Two flat plates, each 15 mm thick, form the base of an underwater manipulator and must stand 130 mm apart at their rear corners. Design the distance piece for those corners; 24 are needed a year. M8 hardware comes through a 9 mm hole in each plate, in line with the piece, reaches up to 14 mm past the plate's inner face and is tightened to about 15 kN. A junction box's flat front stands 12 mm behind the axis, and an actuator's lug sweeps a 17 mm radius about a pin 29 mm to one side. It stands in sea water, and the main bending load goes through other parts of the base.

The piece sets one distance and takes two screw loads, so a plain round bar is enough. It is cut from drawn aluminium 6061-T6, faced to 130 mm and tapped at both ends in the lathe, then anodised.

The box and the lug each leave a radius of 12 mm. A diameter of 20 mm stays 2 mm clear of both and leaves 6 mm of wall round an M8 thread. Inside the 0.5 mm edge chamfer, each end face bears on about 220 mm² round the plate's 9 mm hole, so 15 kN presses on it with 68 MPa, well below the alloy's yield.

The threads are 16 mm deep, past the 14 mm that the hardware reaches, and their core holes go 3.75 mm deeper for the tap. Both ends are the same, so it can't be fitted the wrong way up.

The part in build123d (millimetres):

```python
"""Post."""

import math
from build123d import *

PITCH = {2.5: 0.45, 3: 0.5, 4: 0.7, 5: 0.8, 6: 1, 8: 1.25, 10: 1.5}
EDGE = 0.5  # lead-in chamfers
BASE_GAP = 130
POST_D = 20
Z = Vector(0, 0, 1)
DOWN = (Align.CENTER, Align.CENTER, Align.MAX)
CUT = Mode.SUBTRACT


def facing(way, *points):
    """Places on a face that looks that way, for holes and for what goes into them."""
    return [Plane(point, z_dir=way).location for point in points]


def half_section(start, outside, inside=(), edge=EDGE, sharp=None):
    """Half a turned piece, about z. Both lists run up from start: (diameter, to z), or (diameter, diameter, to z) for a cone.
    Outer corners are chamfered, except beside a groove and at z = sharp, the floor of a deep bore or the end of a tapped thread."""
    def run(steps, sign):
        points, z = [], start
        for k, step in enumerate(steps):
            points += [[step[0] / 2, z, edge], [step[-2] / 2, step[-1], edge]]
            z = step[-1]
        for k in range(1, len(steps) - 1):
            if all(sign * (steps[j][0] - steps[k][0]) > 0 for j in (k - 1, k + 1)):
                points[2 * k - 1][2] = points[2 * k + 2][2] = 0
        return points
    loop = run(outside, 1) + run(inside or [(0, outside[-1][-1])], -1)[::-1]
    loop = [p for p, q in zip(loop, loop[1:] + loop[:1]) if math.dist(p[:2], q[:2]) > 1e-6]
    corners = []
    for before, (r, z, size), after in zip(loop[-1:] + loop, loop, loop[1:] + loop[:1]):
        a, b = Vector(before[0] - r, before[1] - z), Vector(after[0] - r, after[1] - z)
        size = min(size, math.floor(4 * min(a.length, b.length)) / 10)
        if r and size and z != sharp and abs(a.dot(b)) < 1e-6 and a.cross(b).Z < 0:
            corners += [(r + v.X * size, z + v.Y * size) for v in (a.normalized(), b.normalized())]
        else:
            corners.append((r, z))
    return Face(Wire.make_polygon([(r, 0, z) for r, z in corners]))


def drilled(diameter, depth):
    Cylinder(diameter / 2, depth, align=DOWN, mode=CUT)


def tapped(size, depth, pitch=None, core=None):
    """A thread to that depth, and its core hole three pitches deeper or as deep as given."""
    pitch = pitch or PITCH[size]
    drilled(size, depth)
    drilled(round(size - pitch + 0.01, 1), core or depth + 3 * pitch)


with BuildPart() as post:
    revolve(half_section(0, [(POST_D, BASE_GAP)]), Axis.Z)
    with Locations(*facing(Z, (0, 0, BASE_GAP)), *facing(-Z, (0, 0, 0))):
        tapped(8, 16)

result = post.part
```
